Job: the top deck of a model ship's stern, with an open railing round it, on an outdoor weather vane. Lengths run forward on the centre line, heights from the deck's underside.

Neighbours:
- The castle's wall tops carry the deck: 219 mm wide outside, from -66 to 272 mm.
- A 14 mm mast passes through at 177 mm, leaning aft 16 degrees from square.
- A 6 mm spar has its heel on the deck at -18 mm, its axis 4.5 mm up, and runs aft through the railing, rising 7.5 degrees.
- A lantern sits astride the middle of the aft handrail.
- Rigging wires are soldered to the fore handrail and the fore corners.

Loads in a storm: a sail pushes the mast sideways with 210 N, 290 mm above the deck; a stay pulls on the spar with about 80 N, 35 mm from its heel.

It must drain and look like turned balusters from the street. Quantity: 20 a year.

Deck and railing are one piece of 1.5 mm brass, cut by laser and folded on the brake, so no baluster has to be soldered in. Brass is taken at 250 MPa against 150 for copper, and thin posts that hold rigging need that. An hour at 260 °C after folding guards the bends against season cracking.

The deck is 342 × 222 mm and covers the wall tops. The railing is 50 mm high. Between the corners its posts are 5 mm wide and swell to 10 mm in the middle, which reads as turned work from below. Each end has seven bays, an odd number, so the aft centre bay is free for the spar. There a close hole with a rim grows out of the 6 mm sill and holds the spar beyond its heel.

The end walls lean aft 15 degrees. Narrow gaps at the corners let rain out. The railing's stress is estimated at 95 MPa, still to be tested.

The part in FreeCAD (millimetres):

```python
"""Poop rail."""

import FreeCAD as App
import Part
from FreeCAD import Vector
from math import acos, cos, radians, sin, tan

FIT, CUT, PLAY = 0.1, 0.25, 0.4  # room on a diameter or across a slot: machined; laser-cut or raw tube; spun, welded or painted
BRASS = 1.5
BEND_R = 1.5
CASTLE_RISE = 6
STERN_AT = (-498, 412)
LOWER_TIER = (0, 302, 103, 103, 72, (17, 0, -10))
UPPER_TIER = (-35, 293, 107, 107, 84, (19, 0, -16))
POOP_RAIL = (-68, 274, 111, 111, 50, (15, 0, -15))
BAY, BALUSTER, BALUSTER_BELLY, SILL, HANDRAIL = 33, 5, (10, 20), 6, 5
MIZZEN = ((-265, 320), -10, 786, 14)
STERN_SPAR = ((-499, 573.5), -76.5, 231, 6)
UP = Vector(0, 0, 1)
RISE = radians(CASTLE_RISE)
CASTLE_UP = Vector(sin(RISE), 0, cos(RISE))
POOP = App.Placement(
    Vector(STERN_AT[0], 0, STERN_AT[1]) + CASTLE_UP * (LOWER_TIER[4] + UPPER_TIER[4]),
    App.Rotation(Vector(0, 1, 0), CASTLE_RISE),
)


def crossing(plane, spar):
    """Where a mast or spar passes the middle of a sheet that lies on the plane, and its direction there."""
    (x, z), rake = spar[:2]
    heel = Vector(x, 0, z)
    ahead = heel + Vector(sin(radians(rake)), 0, cos(radians(rake)))
    heel, ahead = [plane.inverse().multVec(POOP.inverse().multVec(p)) for p in (heel, ahead)]
    course = ahead - heel
    return heel + course * ((BRASS / 2 - heel.z) / course.z), course


def plate(corners, t):
    """A flat sheet with straight edges."""
    return Part.Face(Part.makePolygon(corners + corners[:1])).extrude(UP * t)


def tier_walls(tier, t):
    """Aft, port, fore and starboard wall: from, to, angle, the plane of its outer face, its slant height."""
    aft, fore, half_aft, half_fore, height, (lean_aft, lean_side, lean_fore) = tier
    corners = [Vector(aft, -half_aft, 0), Vector(aft, half_aft, 0), Vector(fore, half_fore, 0), Vector(fore, -half_fore, 0)]
    walls = []
    for a, b, lean in zip(corners, corners[1:] + corners[:1], (lean_aft, lean_side, lean_fore, lean_side)):
        angle, r = radians(90 - lean), t + BEND_R
        along = (b - a).normalize()
        out = UP.cross(along)
        origin = a + out * (r * sin(angle)) + UP * (r - r * cos(angle))
        normal = UP * cos(angle) - out * sin(angle)
        face = App.Placement(origin, App.Rotation(along, normal.cross(along), normal, "ZXY"))
        high = (height - max(origin.z, origin.z + t * normal.z)) / cos(radians(lean))
        walls.append((a, b, 90 - lean, face, high))
    return walls


def openings(t, length, left, right, high, odd):
    """The gaps between a rail's balusters."""
    bays = 2 * int(length / BAY / 2) + 1 if odd else round(length / BAY)
    low, top, half = SILL / high, 1 - HANDRAIL / high, BALUSTER / 2

    def post(k, up):
        foot = half + (length - BALUSTER) * k / bays
        head = left + half + (right - left - BALUSTER) * k / bays
        return foot + (head - foot) * up

    gaps = []
    for k in range(bays):
        gaps.append(plate([
            Vector(post(k, low) + half, low * high, 0),
            Vector(post(k + 1, low) - half, low * high, 0),
            Vector(post(k + 1, top) - half, top * high, 0),
            Vector(post(k, top) + half, top * high, 0),
        ], t))
    bellies = []
    for k in range(1, bays):
        middle = Vector(post(k, 0.5), high / 2, 0)
        slope = Vector(post(k, 1) - post(k, 0), high, 0).normalize()
        belly = Part.Ellipse(
            middle + slope * (BALUSTER_BELLY[1] / 2),
            middle + UP.cross(slope) * (BALUSTER_BELLY[0] / 2),
            middle,
        )
        bellies.append(Part.Face(Part.Wire(belly.toShape())).extrude(UP * t))
    return Part.makeCompound(gaps).cut(Part.makeCompound(bellies))


def hawse(wall, face, t, spar):
    """The wall with a close hole for a spar that passes through it aslant, and a rim round the hole."""
    at, course = crossing(face, spar)
    at = Vector(at.x, at.y, 0)
    slant, width = acos(-course.z / course.Length), spar[3] + PLAY
    # the seam of the rim lies in the sill
    rim = Part.makeCylinder(spar[3] / 2 + SILL - 1, t, at).rotated(at, UP, -90)
    hole = Part.Ellipse(
        at + Vector(0, (width / cos(slant) + t * tan(slant)) / 2, 0),
        at - Vector(width / 2, 0, 0),
        at,
    )
    hole = Part.Face(Part.Wire(hole.toShape())).extrude(UP * t)
    return wall.fuse(rim).removeSplitter().cut(hole)


def poop_rail(t):
    """A floor with a hole for its mast, and four walls folded up from its edges: the ends lean aft, the sides stand square. Rain leaves at the corners."""
    sides = tier_walls(POOP_RAIL, t)
    mast_at, _ = crossing(App.Placement(), MIZZEN)
    r = (MIZZEN[3] + CUT) / 2
    aft, fore = [mast_at.x + n * ((MIZZEN[3] + 1.5) / 2 - r) for n in (-1, 1)]
    slot = Part.Wire([
        Part.LineSegment(Vector(aft, -r, 0), Vector(fore, -r, 0)).toShape(),
        Part.Arc(Vector(fore, -r, 0), Vector(fore + r, 0, 0), Vector(fore, r, 0)).toShape(),
        Part.LineSegment(Vector(fore, r, 0), Vector(aft, r, 0)).toShape(),
        Part.Arc(Vector(aft, r, 0), Vector(aft - r, 0, 0), Vector(aft, -r, 0)).toShape(),
    ])
    body = plate([side[0] for side in sides], t).cut(Part.Face(slot).extrude(UP * t))
    folds = []
    for k, (a, b, angle, face, high) in enumerate(sides):
        length, top = (b - a).Length, face.multVec(Vector(0, high, t))
        along = (b - a).normalize()
        ends = []
        for n in (-1, 1):
            beside = sides[(k + n) % 4][3]
            normal = beside.Rotation.multVec(UP)
            ends.append((beside.Base + normal * (t + 2 * FIT) - top).dot(normal) / along.dot(normal))
        left, right = ends
        wall = plate([Vector(0, 0, 0), Vector(length, 0, 0), Vector(right, high, 0), Vector(left, high, 0)], t)
        wall = wall.cut(openings(t, length, left, right, high, odd=k % 2 == 0))
        if k == 0:
            wall = hawse(wall, face, t, STERN_SPAR)
        wall.Placement = face
        edge = Part.Face(Part.makePolygon([a, b, b + UP * t, a + UP * t, a]))
        bend = edge.revolve(a + UP * (t + BEND_R), along, angle)
        folds += [bend, wall]
    return body.multiFuse(folds).removeSplitter()


result = poop_rail(BRASS)
Part.show(result)
```
